The right-hand hydraulic pump of a mower hangs under a shelf and is driven by a belt above it. This carrier lets the pump move to tighten the belt. Origin: pump shaft at its flange's top face; x forward, y outward, z up, in mm.

1. The pump has a 22 mm shaft and two 11 mm flange holes at y = ±53.
2. The shelf's underside is at z = 5. Its slots allow 34 of travel along x, for M8 screws at (-58, 64) and (35, -78). Their nuts are welded under the carrier.
3. An M8 jack screw pulls rearward at x = -72, y = -70, z = -22. It turns in a nut welded to the carrier.
4. An actuator of 300 N works the pump's control lever. Its fixed end is at x = 195, y = -70, z = -112, on a 5 mm lug welded under the carrier. Tightening the belt must not shift the pump's neutral setting.
5. A fixed wall stands at y = -95.
6. The belt pulls with about 650 N toward x = 213, y = -165.
7. 40 a year.

If the actuator stayed on the shelf, every belt adjustment would move the pump's lever against it and the machine would creep. So pump and actuator ride on one plate, and neutral moves with them.

The plate is 5 mm S355, which just fills the space between flange and shelf. Laser-cutting gives its odd outline freely: a broad part round the pump, and an arm, 28 mm wide at its end, that reaches forward over the actuator's fixed end. Its inner edge keeps at least 5 mm from the wall.

A 34 mm hole clears the shaft, two of 11 mm take the pump's bolts, and two of 9 mm the clamping screws. At the rear a 40 mm wide tab is bent down with a hole for the jack screw. It pulls parallel to the slots, in which the clamping screws guide the plate.

The model, in build123d:

```python
"""Pump plate right, drawn where it stands in the machine: the brief's origin is at (-583, -165, 637), and y runs to the left, so outward is -y here."""

import math
from functools import cache
from build123d import *

X = Vector(1, 0, 0)
Z = Vector(0, 0, 1)
SIDES = (-1, 1)  # right, left
SHEET = 4
PLATE = 5
CLEAR = {3: 3.2, 5: 5.5, 6: 6.6, 8: 9, 10: 11, 12: 13.5}
PIVOT_Z = 580
BOX_HALF = 62
SHELF_Z = PIVOT_Z + BOX_HALF + PLATE
PUMP_AT = (-583, 165)
PUMP_BOLTS = 106
PUMP_Z = SHELF_Z - 2 * PLATE
PUMP_CLAMPS = ((-641, 229), (-548, 87))
PUMP_JACK = (-655, 95, 615)
SERVO_BASE_X = PUMP_AT[0] + 195


def on(origin, z_dir=Z, x_dir=None):
    """A place with its z along z_dir."""
    return Location(Plane(origin, x_dir=x_dir, z_dir=z_dir))


def side_of(points, s):
    return [(x, s * y, z) for x, y, z in points]


def rounded(points, radius, sharp=(), wider=None):
    """A flat face through the points with its corners rounded, but for those numbered in sharp; wider gives some of them a radius of their own."""
    points, edges, ends = [Vector(p) for p in points], [], []
    for k, p in enumerate(points):
        a, b = points[k - 1] - p, points[(k + 1) % len(points)] - p
        half = math.radians(a.get_angle(b)) / 2
        if k in sharp or half > 1.55:
            ends.append((p, p))
            continue
        back = min((wider or {}).get(k, radius) / math.tan(half), 0.45 * a.length, 0.45 * b.length)
        a, b, r = a.normalized(), b.normalized(), back * math.tan(half)
        ends.append((p + a * back, p + b * back))
        edges.append(Edge.make_three_point_arc(ends[-1][0], p + (a + b).normalized() * (r / math.sin(half) - r), ends[-1][1]))
    edges += [Edge.make_line(ends[k - 1][1], ends[k][0]) for k in range(len(points))]
    return Face(Wire.combine(edges)[0])


def bend_radius(t):
    """Inside a bend: thin sheet is S235 and takes one thickness, plate is S355 and takes half as much again."""
    return t if t < SHEET else 1.5 * t


def fold(t, outward, *facets, corner=4, wider=None):
    """Sheet metal t thick behind the facets, which are corners on one face of the sheet. Each facet hangs by a bend on an earlier one with which it shares an edge, and is flattened onto that edge and its next corner."""
    normal_of = lambda ring: sum((a.cross(b) for a, b in zip(ring, ring[1:] + ring[:1])), Vector()).normalized()
    edges_of = lambda ring: list(zip(ring, ring[1:] + ring[:1]))
    rings, spot, bends = [list(facets[0])], {p: Vector(p) for p in facets[0]}, []
    if normal_of([spot[p] for p in rings[0]]).dot(outward) < 0:
        rings[0].reverse()
    for facet in map(list, facets[1:]):
        parent, a, b = next((k, a, b) for k, ring in enumerate(rings) for a, b in edges_of(ring) if a in facet and b in facet)
        n = (spot[b] - spot[a]).cross(Vector(next(p for p in facet if p not in (a, b))) - spot[a]).normalized()
        spot.update({p: Vector(p) - n * (Vector(p) - spot[a]).dot(n) for p in facet if p not in spot})
        rings.append(facet if (b, a) in edges_of(facet) else facet[::-1])
        bends.append((parent, len(rings) - 1, a, b))
    normals, moved, solids = [normal_of([spot[p] for p in ring]) for ring in rings], {}, []
    for i, j, a, b in bends:
        along = (spot[b] - spot[a]).normalized()
        into, onward, angle = normals[i].cross(along), along.cross(normals[j]), normals[i].get_angle(normals[j])
        outside = onward.dot(normals[i]) < 0
        radius = bend_radius(t) + t * outside
        back = radius * math.tan(math.radians(angle / 2))
        relief = lambda p: 3 * t * (sum(p in bend[2:] for bend in bends) > 1)  # where two bends meet
        ends = {a: spot[a] + along * relief(a), b: spot[b] - along * relief(b)}
        for p, q in ((a, b), (b, a)):
            moved[i, p, q], moved[j, p, q] = ends[p] + into * back, ends[p] + onward * back
        u, v = moved[i, a, b], moved[i, b, a]
        section = Face(Wire.make_polygon([u, v, v - normals[i] * t, u - normals[i] * t]))
        solids.append(Solid.revolve(section, angle, Axis(u + normals[i] * (-radius if outside else radius), normals[i].cross(normals[j]))))
    for i, ring in enumerate(rings):
        points, sharp, radii = [], [], {}
        for k, p in enumerate(ring):
            radii[len(points)] = (wider or {}).get(p, corner)
            at_bends = [moved[i, p, q] for q in (ring[k - 1], ring[(k + 1) % len(ring)]) if (i, p, q) in moved]
            sharp += range(len(points), len(points) + len(at_bends))
            points += at_bends or [spot[p]]
        solids.append(Solid.extrude(rounded(points, corner, sharp, radii), normals[i] * -t))
    return solids[0].fuse(*solids[1:], tol=1e-5).clean()


def pierce(points, axis, d, reach=12):
    """Holes d across through the wall at each point."""
    with Locations(*[on(p, axis) for p in points]):
        Cylinder(d / 2, 2 * reach, mode=Mode.SUBTRACT)


@cache
def make_pump_plate(s):  # carries a pump and its actuator, so that neutral stays when the belt is tightened
    (x, y, z), top, front = PUMP_JACK, PUMP_Z + PLATE, SERVO_BASE_X + 14
    edge = [(x, y - 20, top), (x, y + 20, top)]
    outline = [(-636, 119), (-636, 205), (-654, 215), (-654, 243), (-565, 243), (-525, 190), (-500, 112), (front, 108), (front, 80), (-520, y - 20)]
    with BuildPart() as plate:
        add(fold(PLATE, Z, side_of(edge + [(*p, top) for p in outline], s), side_of(edge + [(u, v, z - 13) for u, v, _ in reversed(edge)], s)))
        pierce([(PUMP_AT[0], s * PUMP_AT[1], top)], Z, 34)
        pierce([(PUMP_AT[0], s * PUMP_AT[1] + k * PUMP_BOLTS / 2, top) for k in SIDES], Z, CLEAR[10])
        pierce([(u, s * v, top) for u, v in PUMP_CLAMPS], Z, CLEAR[8])
        pierce([(x, s * y, z)], X, CLEAR[8], 6)
    return plate.part


result = make_pump_plate(-1)
```
